We need the housing for the fixed bearing of a ball screw, 500 N rated thrust and 1,000 N peak, both ways. Measure x and z from the middle of the beam's underside, and y from the housing's front face, where the carriage stops, toward the motor.

The beam's top is at z = 20, with milled shoulders facing outward at x = ±19, 1.2 mm high, which must locate the housing. M4 threads wait at x = ±25, y = 5.5 and 17.5.

The screw's axis is at z = 45. The bearing is 8 x 22 x 11 mm. A cap 34 mm wide and 28 mm high, centred on the axis, clamps its outer ring from the motor side with four M3 screws on 24 x 16 mm. A 22 mm coupling starts at y = 17.5.

On some modules a moving bracket straddles the housing. It leaves free x = ±19 up to z = 60, less a 5.5 mm radius in each upper corner, and elsewhere only up to z = 36.5. Yearly quantity: 1,200.

The bracket's opening dictates a tee: a tower 34 mm wide and 39 mm high, up to z = 59, between wings that stop at z = 35. It is milled from 6061-T6.

The bearing's seat is 10.8 mm deep behind a 1.5 mm lip. The 11 mm ring thus stands 0.2 mm proud, and the cap bears on the ring alone. The cap reaches down to z = 31, below the wings' tops, so the wings are cut 39 mm apart on the motor side. This also leaves room for the coupling.

An arch under the block straddles the two shoulders with 0.06 mm of play a side before anodising. Seat, cap face, arch and the feet beside it are cut in one holding, so the screw follows the beam.

The tower is only 12.3 mm long, but the wings run to 23 mm for a longer footing. Peak thrust tips the block with 1000 x 25 mm = 25 N m, which pulls the outer M4 screws with 25,000 x 17.5 / (2 x (5.5² + 17.5²)) = 650 N each.

CAD program (FreeCAD, mm):

```python
"""Bearing block. The wings' ends on z = 0 look at the motor; y is the module's height."""

import math
import FreeCAD as App
import Part
from FreeCAD import Vector

WIDTH = 80
AXIS_Z = 45  # ball screw above the base's underside
EDGE = 0.4  # broken edges
LEAD_IN = 0.5  # chamfer at the mouth of a seat
PITCH = {3: 0.5, 4: 0.7, 5: 0.8, 6: 1}
CLEAR = {3: 3.4, 4: 4.5, 5: 5.5, 6: 6.6}
CBORE = {3: 6, 4: 8, 5: 9.5, 6: 11}
BASE_H = 20
DATUM_PLAY = 0.06  # a side before anodising, of what straddles the two shoulders
RAIL_X = 25
RAIL_W = 12
SHOULDER_X = RAIL_X - RAIL_W / 2
FIXED_BEARING = (8, 22, 11, 12.5)  # 30/8 double row angular contact, 5.2 kN: 11000 hours at the rated thrust and speed
END_PLATE_H = 59
TOWER_W = 34
TOWER_TOP = END_PLATE_H
TOWER_R = 3
ROOT_R = 4
WING_L, WING_TOP, WING_R, WING_SINK = 23, 35, 1.5, 4.4
WING_SCREWS = (5.5, 17.5)  # from the tower's face toward the motor
ARCH_H, ARCH_R = 6, 4.5  # the block straddles the base's two shoulders
WING_GAP = 39  # between the wings, for the cap and the coupling
SEAT_LIP, BEARING_WINDOW = 1.5, 19  # the outer ring's shoulder, toward the carriage
CAP_HOLES = (24, 16)
CAP_THREAD = 8
CAP_NIP = 0.2  # the outer ring stands proud of its H7 seat, so the cap bears on it alone; the cap's screws are set crosswise to 0.3 N m
BEARING_END = SEAT_LIP + FIXED_BEARING[2]  # from the tower's face
TOWER_STEP = WING_L - BEARING_END + CAP_NIP  # from the wings' ends down to the cap's seat
DOWN = Vector(0, 0, -1)


def grid(across, along, x=0, y=0):
    return [(x + i * across / 2, y + j * along / 2) for i, j in ((-1, -1), (1, -1), (1, 1), (-1, 1))]


CAP_SCREWS = grid(*CAP_HOLES, y=AXIS_Z)


def tap_drill_depth(size, thread):
    return thread + 1.5 * PITCH[size] + 0.05


def tapped_hole(size, thread):
    """A blind tapped hole, down from z = 0, with the tap drill's run-out and point."""
    core, deep = (size - PITCH[size]) / 2, tap_drill_depth(size, thread)
    drill = Part.makeCylinder(core, deep, Vector(0, 0, 0), DOWN)
    point = Part.makeCone(core, 0, core / math.tan(math.radians(59)), Vector(0, 0, -deep), DOWN)
    return Part.makeCylinder(size / 2, thread, Vector(0, 0, 0), DOWN).fuse(drill).fuse(point)


def seat(d, depth):
    """A bored seat, down from z = 0, with its lead-in."""
    bore = Part.makeCylinder(d / 2, depth, Vector(0, 0, 0), DOWN)
    return bore.fuse(Part.makeCone(d / 2 + LEAD_IN, d / 2, LEAD_IN, Vector(0, 0, 0), DOWN))


def mirrored(half):
    """An outline's corners (x, y, radius), anticlockwise, from those of its right half."""
    return half + [(-x, y, r) for x, y, r in reversed(half)]


def rounded(corners):
    points = [Vector(x, y, 0) for x, y, _ in corners]
    ends = []  # where each corner begins and ends
    arcs = []
    for i, (x, y, r) in enumerate(corners):
        p = points[i]
        if not r:
            ends.append((p, p))
            arcs.append(None)
            continue
        back = (points[i - 1] - p).normalize()
        ahead = (points[(i + 1) % len(points)] - p).normalize()
        half = back.getAngle(ahead) / 2
        start = p + back * (r / math.tan(half))
        end = p + ahead * (r / math.tan(half))
        middle = p + (back + ahead).normalize() * (r / math.sin(half) - r)
        ends.append((start, end))
        arcs.append(Part.Arc(start, middle, end).toShape())
    edges = []
    for i, arc in enumerate(arcs):
        edges.append(Part.LineSegment(ends[i - 1][1], ends[i][0]).toShape())
        if arc:
            edges.append(arc)
    return Part.Face(Part.Wire(edges))


def flipped(shape, x, y, z=0):
    return shape.transformed(App.Placement(Vector(x, y, z), App.Rotation(Vector(1, 0, 0), 180)).toMatrix())


def tee_outline():
    """The bearing block seen along the screw."""
    flank = SHOULDER_X + DATUM_PLAY
    under = [(flank, BASE_H + ARCH_H, ARCH_R), (flank, BASE_H, 0)]
    return mirrored([*under, (WIDTH / 2, BASE_H, 0), (WIDTH / 2, WING_TOP, WING_R), (TOWER_W / 2, WING_TOP, ROOT_R), (TOWER_W / 2, TOWER_TOP, TOWER_R)])


_, outside, width, _ = FIXED_BEARING
block = rounded(tee_outline()).extrude(Vector(0, 0, WING_L))
block = block.makeChamfer(EDGE, [e for e in block.Edges if e.CenterOfMass.z > WING_L - 0.01])

# only the wings run on toward the motor
gap = Part.makeBox(WING_GAP, TOWER_TOP, TOWER_STEP, Vector(-WING_GAP / 2, 0, 0))
above = Part.makeBox(WIDTH, TOWER_TOP, TOWER_STEP, Vector(-WIDTH / 2, WING_TOP, 0))
block = block.cut(gap.fuse(above)).removeSplitter()

block = block.cut(flipped(seat(outside, width - CAP_NIP), 0, AXIS_Z, TOWER_STEP))
block = block.cut(Part.makeCylinder(BEARING_WINDOW / 2, WING_L, Vector(0, AXIS_Z, 0)))
for x, y in CAP_SCREWS:
    block = block.cut(flipped(tapped_hole(3, CAP_THREAD), x, y, TOWER_STEP))
for x in (-RAIL_X, RAIL_X):
    for z in WING_SCREWS:
        top = Vector(x, WING_TOP, WING_L - z)
        hole = Part.makeCylinder(CLEAR[4] / 2, WING_TOP, top, Vector(0, -1, 0))
        head = Part.makeCylinder(CBORE[4] / 2, WING_SINK, top, Vector(0, -1, 0))
        block = block.cut(hole.fuse(head))

result = block.removeSplitter()
Part.show(result)
```
